Each of a camping stove's three legs hinges on a 3.9 mm pin between two ears 13.2 mm apart, with a spring washer in a 0.8 mm gap at each side and a sleeve 10 mm long on the pin to back them. Measured from the pin, the ground is 28.5 mm down, the foot must stand at least 30 mm outward for stability, and the open stop is a face 7.6 mm wide, tilted up 42 degrees from level, running from 5.1 mm out and 6.1 mm up to 6.2 mm out and 7.1 mm up. Folded inward, the leg must stay short of the stove's centre, 58.5 mm away, under a floor 6.5 mm up that rises to 9 mm within 30 mm of the centre; it carries 17 N near a wood fire, and 60,000 are made a year.

A channel is stiff for its weight and straddles the sleeve, so the leg is bent from 0.8 mm titanium, 11.6 mm wide outside and 10 mm inside. It comes off a progressive die: the feet are bent first, then the channel, with 1.2 mm inside radii.

The leg leans out 42 degrees, which makes its line square to the stop face. A lip 6.4 mm wide at the top of the web butts there, 8.2 mm from the pin. With 17 N at the toe, 34.7 mm out, the stop takes about 71 N. The foot lies outside the pin, so weight holds the leg open.

Two flats bent outward make a foot 23 mm across for soft ground. Folding stops when the heel meets the raised floor, after about 145 degrees, with the toes still about 14 mm short of the centre. The pin holes are 4.1 mm, and the web has two slots of 12.5 x 3 mm.

CAD program (FreeCAD, mm):

```python
"""Leg."""

import FreeCAD as App
import Part
from FreeCAD import Vector
from math import acos, atan2, cos, degrees, hypot, radians, sin, tan

LEG_T, CLEVIS_T = 0.8, 1.0  # legs, and leg brackets
LEG_BEND, CLEVIS_BEND = (1.5 * t for t in (LEG_T, CLEVIS_T))
RELIEF, RELIEF_DEPTH, RELIEF_R = 1.3, 0.6, 0.5  # notches beside the bends
CHEEK_HOLE = 4.1
SPACER_L = 10
BOX_R = 65
BOX_CORNER = 4
FLOOR_Z = 35
LEG_PIVOT_R, LEG_PIVOT_Z, LEG_SPLAY = 58.5, 28.5, 42
LEG_W, LEG_DEPTH, LEG_L = SPACER_L + 2 * LEG_T, 6, 43.5
WEB_OUT, WEB_TOP = 8.5, 0.3  # from the pivot to the web's outer face, and down the leg to the channel's top end
EYE_R, KNEE, KNEE_R = 4, 9.5, 2
SLOT_L, SLOT_W, SLOT_PLACES = 12.5, 3, (13.5, 31.5)
HEEL, TOE, FOOT_W, FOOT_CORNER = 24.5, 35, 4.5, 1
FOOT_ROOT = 31  # the foot's bend ends short of the channel's
CHEEK_ROOT = WEB_OUT - LEG_T - LEG_BEND
ANKLE_Z = LEG_T + LEG_BEND - LEG_PIVOT_Z
WEB_FLAT = LEG_W - 2 * (LEG_T + LEG_BEND)
HEADROOM = FLOOR_Z - CLEVIS_T - LEG_PIVOT_Z
LIP_W = WEB_FLAT - 2 * RELIEF_DEPTH
TONGUE_ROOT = BOX_R - BOX_CORNER - LEG_PIVOT_R + (BOX_CORNER - CLEVIS_BEND) * tan(radians(LEG_SPLAY / 2))
LIP_TOP = TONGUE_ROOT * sin(radians(LEG_SPLAY)) + (CLEVIS_BEND + CLEVIS_T) * (1 - cos(radians(LEG_SPLAY))) - HEADROOM * cos(radians(LEG_SPLAY))


def polar(radius, angle, center=(0, 0)):
    return center[0] + radius * cos(radians(angle)), center[1] + radius * sin(radians(angle))


def on_leg(along, out):
    """(x, z) of the place that lies so far down the leg from its pivot, and so far toward the web."""
    c, s = cos(radians(LEG_SPLAY)), sin(radians(LEG_SPLAY))
    return out * c + along * s, out * s - along * c


def at_height(out, z):
    """The place at height z on a line along the leg."""
    return (out - z * sin(radians(LEG_SPLAY))) / cos(radians(LEG_SPLAY)), z


def leg_cheek():
    back = WEB_OUT - LEG_DEPTH
    knee = on_leg(KNEE, back)
    under_eye = polar(EYE_R, degrees(atan2(knee[1], knee[0]) - acos(EYE_R / hypot(*knee))))
    shin, relief = (back - HEEL * cos(radians(LEG_SPLAY))) / sin(radians(LEG_SPLAY)), ANKLE_Z + RELIEF_DEPTH

    def corner(shape, x, z):
        point = Vector(x, (LEG_W - LEG_T) / 2, z)
        return min(shape.Edges, key=lambda e: e.CenterOfMass.distanceToPoint(point))

    points = [Vector(x, LEG_W / 2, z) for x, z in (
        under_eye,
        knee,
        (HEEL, shin),
        (HEEL, ANKLE_Z),
        (FOOT_ROOT, ANKLE_Z),
        (FOOT_ROOT, relief),
        at_height(CHEEK_ROOT, relief),
        on_leg(WEB_TOP, CHEEK_ROOT),
        (0, EYE_R),
    )]
    eye = Part.Arc(points[-1], Vector(-EYE_R, LEG_W / 2, 0), points[0]).toShape()
    outline = Part.Wire([eye] + Part.makePolygon(points).Edges)
    cheek = Part.Face(outline).extrude(Vector(0, -LEG_T, 0))
    cheek = cheek.cut(Part.makeCylinder(CHEEK_HOLE / 2, LEG_T, Vector(0, LEG_W / 2, 0), Vector(0, -1, 0)))
    cheek = cheek.makeFillet(KNEE_R, [corner(cheek, *knee), corner(cheek, HEEL, shin)])
    return cheek.makeFillet(RELIEF_R, [corner(cheek, FOOT_ROOT, relief)])


def leg_ankle():
    """The bend into the foot."""
    center = (LEG_W / 2 + LEG_BEND, ANKLE_Z)
    inner, outer = LEG_BEND, LEG_BEND + LEG_T

    def at(radius, angle):
        return Vector(HEEL, *polar(radius, angle, center))

    outline = Part.Wire([
        Part.Arc(at(inner, 180), at(inner, 225), at(inner, 270)).toShape(),
        Part.LineSegment(at(inner, 270), at(outer, 270)).toShape(),
        Part.Arc(at(outer, 270), at(outer, 225), at(outer, 180)).toShape(),
        Part.LineSegment(at(outer, 180), at(inner, 180)).toShape(),
    ])
    return Part.Face(outline).extrude(Vector(FOOT_ROOT - HEEL, 0, 0))


def leg_foot():
    """The flat of a foot, outward from its bend."""
    root = LEG_W / 2 + LEG_BEND
    outline = [(HEEL, 0), (FOOT_ROOT, 0), (TOE, RELIEF), (TOE - FOOT_CORNER, FOOT_W), (HEEL, FOOT_W), (HEEL, 0)]
    wire = Part.makePolygon([Vector(x, root + y, -LEG_PIVOT_Z) for x, y in outline])
    foot = Part.Face(wire).extrude(Vector(0, 0, LEG_T))
    corners = [e for e in foot.Edges if e.BoundBox.ZLength > LEG_T / 2 and e.CenterOfMass.y > root + 0.01]
    return foot.makeFillet(FOOT_CORNER, corners)


def leg_web():
    """The channel's web with its bends, stop lip and slots, upright below the pivot."""
    left, right = (CHEEK_ROOT, WEB_FLAT / 2), (CHEEK_ROOT, -WEB_FLAT / 2)  # centres of the bends
    inner, outer = LEG_BEND, LEG_BEND + LEG_T

    def at(radius, angle, center):
        return Vector(*polar(radius, angle, center), -WEB_TOP)

    outline = Part.Wire([
        Part.Arc(at(outer, -90, right), at(outer, -45, right), at(outer, 0, right)).toShape(),
        Part.LineSegment(at(outer, 0, right), at(outer, 0, left)).toShape(),
        Part.Arc(at(outer, 0, left), at(outer, 45, left), at(outer, 90, left)).toShape(),
        Part.LineSegment(at(outer, 90, left), at(inner, 90, left)).toShape(),
        Part.Arc(at(inner, 90, left), at(inner, 45, left), at(inner, 0, left)).toShape(),
        Part.LineSegment(at(inner, 0, left), at(inner, 0, right)).toShape(),
        Part.Arc(at(inner, 0, right), at(inner, -45, right), at(inner, -90, right)).toShape(),
        Part.LineSegment(at(inner, -90, right), at(outer, -90, right)).toShape(),
    ])
    channel = Part.Face(outline).extrude(Vector(0, 0, WEB_TOP - LEG_L))

    lip = Part.makeBox(LEG_T, LIP_W, WEB_TOP - LIP_TOP, Vector(WEB_OUT - LEG_T, -LIP_W / 2, -WEB_TOP))
    corners = [e for e in lip.Edges if e.BoundBox.XLength > LEG_T / 2 and e.CenterOfMass.z > -LIP_TOP - 0.01]
    lip = lip.makeFillet(RELIEF_R, corners)

    slots = []
    for along in SLOT_PLACES:
        r = SLOT_W / 2
        top, bottom = -along + SLOT_L / 2 - r, -along - SLOT_L / 2 + r
        a, b = Vector(WEB_OUT, r, top), Vector(WEB_OUT, -r, top)
        c, d = Vector(WEB_OUT, -r, bottom), Vector(WEB_OUT, r, bottom)
        slot = Part.Wire([
            Part.Arc(a, Vector(WEB_OUT, 0, top + r), b).toShape(),
            Part.LineSegment(b, c).toShape(),
            Part.Arc(c, Vector(WEB_OUT, 0, bottom - r), d).toShape(),
            Part.LineSegment(d, a).toShape(),
        ])
        slots.append(Part.Face(slot).extrude(Vector(-LEG_T, 0, 0)))
    return channel.fuse(lip).cut(slots).removeSplitter()


side = leg_cheek().multiFuse([leg_ankle(), leg_foot()]).removeSplitter()
web = leg_web().rotated(Vector(0, 0, 0), Vector(0, 1, 0), -LEG_SPLAY)

result = web.multiFuse([side, side.mirror(Vector(0, 0, 0), Vector(0, 1, 0))]).removeSplitter()
Part.show(result)
```
